A drone's battery is plugged in by hand at an XT90 socket beside its body, and this bracket holds that socket; allow for a pull of 80 N. The datum is the electronics deck's top face at the craft's centre, x rearward, y to the right. The socket's mouth is at (-29, -63, 48) mm and its body runs inward along (0.83, 0.26, -0.5). The body is 18 mm long and 21 x 10.5 mm in section, with one end bevelled so that it mates one way only. Its long side lies along (-0.5, 0, -0.83), toward the bevelled end. Two 5 mm leads leave its back and must enter the craft through a window in a side wall at y = -38.5, open from x = -8 to 8 and from 22 to 38 mm height. The wall is lowered into place after the bracket is fixed, and its window is open at the bottom edge. The deck offers M3 threads at (21, -30.5) and (50, -30.5). Twenty brackets a year are wanted.

The socket sits at a compound angle outside a wall and the fixing is inside it, so the bracket is a bent, hollow shape. I sinter it in PA12, lying on its flat side.

A collar 5 mm deep takes the socket with 0.15 mm of play for epoxy. Its bore repeats the bevelled outline, so the socket cannot be bonded in reversed. Pushing the plug in loads the collar's floor. Pulling it out loads the bond: 80 N over about 58 x 5 mm is 0.3 MPa.

Behind the collar a duct leads through the window, with 1.7 mm walls there. Inside it is 7.5 mm wide and 11.6 mm high there, so the two leads pass one above the other. Just outside the window, where the duct bends, its wall thins to about 1.1 mm. Were it that thin all round, the 80 N would stress it to some 12 MPa, about a quarter of what PA12 bears.

Within the craft, a web 10 mm thick stands on the deck, full height at the duct and sloping down to a 4 mm foot at the rear. It brings the pull to two M3 screws 29 mm apart.

The model, in build123d:

```python
"""Socket bracket. Holds the pin half of an XT90 pair in a keyed collar, and takes the plug's pull to the electronics deck.
The deck's top face lies at z = 173 here; x and y are as in the brief."""

from build123d import *

def aimed(origin, z, toward):
    """A plane with this normal, whose x leans as near to a given way as it can."""
    return Plane(origin, x_dir=Vector(z).cross(Vector(toward)).cross(Vector(z)), z_dir=z)


SIDES = (-1, 1)  # left, right
PRINTED_M3 = 3.6
ARM_Z = 128
ARM_T = 10
PLATE_T = 3
TOP_T = 2
STANDOFF_L = 30
MIDDLE_Z = ARM_Z + ARM_T
FLOOR_Z = MIDDLE_Z + PLATE_T
TOP_Z = FLOOR_Z + STANDOFF_L
UPPER_Z = TOP_Z + TOP_T
BRACKET_Y, BRACKET_W, BRACKET_FOOT = -30.5, 10, 4  # the power socket's bracket
BRACKET_SIDE = [(-3.5, 0), (-3.5, 37.4), (9, 37.4), (18, 19), (44, BRACKET_FOOT), (56, BRACKET_FOOT), (56, 0)]  # x, height
BRACKET_SCREWS = [(21, BRACKET_Y), (50, BRACKET_Y)]
NECK_X, NECK_Z, DUCT_WALL, COLLAR_L, COLLAR_PLAY = (-3.5, 7.4), (195.4, 210.4), 1.7, 5, 0.15  # its duct through the side wall's window
GAP = 0.3
TRAY_W = 38.5
PLUG = (21, 10.5)
PIN_PLUG_L = 18
CRAFT_PLUG_AT = aimed((-29, -63, 221), (0.83, 0.26, -0.5), (-0.5, 0, -0.83))  # at the socket's mouth: z runs inward, x along its long side toward the bevelled end


def slab(x0, x1, y0, y1, z0, z1, mode=Mode.ADD):
    with BuildPart() as block:
        with Locations(((x0 + x1) / 2, (y0 + y1) / 2, (z0 + z1) / 2)):
            Box(abs(x1 - x0), abs(y1 - y0), abs(z1 - z0))
    return block.part


def rounded(points, radius):
    with BuildSketch() as shape:
        Polygon(*points, align=None)
        fillet(shape.vertices(), radius)
    return shape.sketch


def at_height(points, z):
    return [(x, y, z) for x, y in points]


def duct(grow):
    """The way of the two leads from the back of the power socket through the side wall's window, grown by this much."""
    (x0, x1), (z0, z1), inset = NECK_X, NECK_Z, DUCT_WALL - grow
    half, y = (PLUG[0] / 2 - 1.5 + grow, PLUG[1] / 2 - 1.5 + grow), -TRAY_W - 2 * GAP
    back = [CRAFT_PLUG_AT.from_local_coords((a * half[0], b * half[1], PIN_PLUG_L + z)) for a in SIDES for b in SIDES for z in (0, 5 + grow / 2)]
    with BuildPart() as way:
        ConvexPolyhedron([*back, *[(x, y, z) for x in (x0 + inset, x1 - inset) for z in (z0 + inset, z1 - inset)]])
        add(slab(x0 + inset, x1 - inset, y, BRACKET_Y + BRACKET_W / 2, z0 + inset, z1 - inset))
    return way.part


def plug_section(shrink=0):
    """The keyed outline of an XT90 shell: one end square, one bevelled."""
    w, t = PLUG[0] / 2 - shrink, PLUG[1] / 2 - shrink
    return rounded([(-w, -t), (w - 3, -t), (w, 3 - t), (w, t - 3), (w - 3, t), (-w, t)], 1)


with BuildPart() as bracket:
    with BuildSketch(Plane.XZ.offset(-BRACKET_Y)):
        Polygon(*[(x, UPPER_Z + z) for x, z in BRACKET_SIDE], align=None)
    extrude(amount=BRACKET_W / 2, both=True)
    add(duct(DUCT_WALL))
    with BuildSketch(CRAFT_PLUG_AT.offset(PIN_PLUG_L - COLLAR_L)):
        add(plug_section(-DUCT_WALL))
    extrude(amount=COLLAR_L + DUCT_WALL)
    with BuildSketch(CRAFT_PLUG_AT.offset(PIN_PLUG_L)):  # the socket is bonded in, against the collar's floor
        add(plug_section(-COLLAR_PLAY))
    extrude(amount=-PIN_PLUG_L, mode=Mode.SUBTRACT)
    add(duct(0), mode=Mode.SUBTRACT)
    with Locations(*at_height(BRACKET_SCREWS, UPPER_Z + BRACKET_FOOT + 25)):
        CounterBoreHole(PRINTED_M3 / 2, 3.2, 25, 30)

result = bracket.part
```
